A drone's satellite antenna has a compass in it, so it stands on a slender mast well away from the power wiring, and nothing in that mast may disturb either. From the mast's lower end, a foot with a 5.05 mm bore holds the first 15 mm, crossed by an M2 screw at 10.5 mm; the antenna's seat, bored 5.05 mm and 13 mm long, begins at 143 mm. The 60 g antenna has its middle at 163 mm and must survive a 2 g landing. The lead runs outside. Salt air; 40 a year.

Phenolic laminate is neither magnetic nor conducting, so it leaves compass and antenna alone, and it doesn't corrode. Stock tube is simply sawn to length.

The bores at both ends call for 5 mm outside. With a 1 mm wall the section modulus is 10.7 mm³. At the foot's mouth, 148 mm below the antenna's middle, a 2 g load gives 0.06 x 19.6 x 0.148 = 0.17 N m, or 16 MPa, which the laminate bears easily.

The length is 153 mm. That fills the foot's 15 mm and puts 10 mm into the seat for bonding, with 3 mm to spare under the antenna. One 2.1 mm hole, 10.5 mm from the lower end, takes the M2 screw, which holds the tube even if the bond lets go. The hole lies inside the foot, away from the most heavily bent section.

The part in build123d (millimetres):

```python
"""Mast tube."""

from build123d import *

MAST_H = 206
MAST_D = 5
MAST_WALL = 1
FOOT_TOP = 51
FOOT_DEPTH = 15
FOOT_SCREW_Z = 46.5
FOOT_HOLE_D = 2.1
ANTENNA_H = 14
SEAT_L = 13
SEAT_DEPTH = 10
MAST_L = MAST_H - ANTENNA_H - SEAT_L + SEAT_DEPTH - (FOOT_TOP - FOOT_DEPTH)
UP = (Align.CENTER, Align.CENTER, Align.MIN)
CUT = Mode.SUBTRACT


def boss(d, start, end, mode=Mode.ADD):
    way = Vector(end) - Vector(start)
    with Locations(Plane(Vector(start), z_dir=way)):
        Cylinder(d / 2, way.length, align=UP, mode=mode)


def bore(d, start, end):
    boss(d, start, end, CUT)


def tube(d, wall, length):
    with BuildPart() as p:
        with BuildSketch():
            Circle(d / 2)
            Circle(d / 2 - wall, mode=CUT)
        extrude(amount=length)
    return p.part


z = FOOT_SCREW_Z - FOOT_TOP + FOOT_DEPTH
with BuildPart() as p:
    add(tube(MAST_D, MAST_WALL, MAST_L))
    bore(FOOT_HOLE_D, (0, -MAST_D, z), (0, MAST_D, z))

result = p.part
```
